Microplates get spilled in this bench instrument, and some of the liquid can reach the floor of its base, which has drain slots. A 100 W mains power supply, 129 x 97 mm and 340 g, has to stand 10 mm above that floor on a support of its own. Taking the centre of the supply's underside as datum, its two M3 threads are at x = 13.5, y = 16.5 and -16.5, with matching holes in the floor below; the nearest drain slot ends at x = -77, the air is at up to 40 °C, and 150 supports are needed a year.

The support only has to hold 340 g, about 3.3 N, at the right height. A flat block cut from 10 mm aluminium plate does that with no bends or feet, and its metal also leads heat from the supply's case into the floor. It is laser-cut and drilled.

The block is 100 x 70 mm, smaller than the supply all round. The case overhangs it by 14.5 mm at the ends and 13.5 mm at the sides, so liquid running down the case drips off before it gets to the joint. The block's edge is also 27 mm from the nearest drain slot and doesn't cover it.

Two plain 3.4 mm holes let the screws pass from the floor straight into the supply, so the block needs no threads. The corners have a 5 mm radius.

CAD program (CadQuery, mm):

```python
"""Plinth."""

import cadquery as cq

PLATE = 10
CLEARANCE = 3.4
POWER_SCREWS = [(13.5, y) for y in (-16.5, 16.5)]

result = (
    cq.Workplane("XY")
    .rect(100, 70)
    .extrude(-PLATE)
    .edges("|Z")
    .fillet(5)
    .faces(">Z")
    .workplane(origin=(0, 0, 0))
    .pushPoints(POWER_SCREWS)
    .hole(CLEARANCE)
)
```
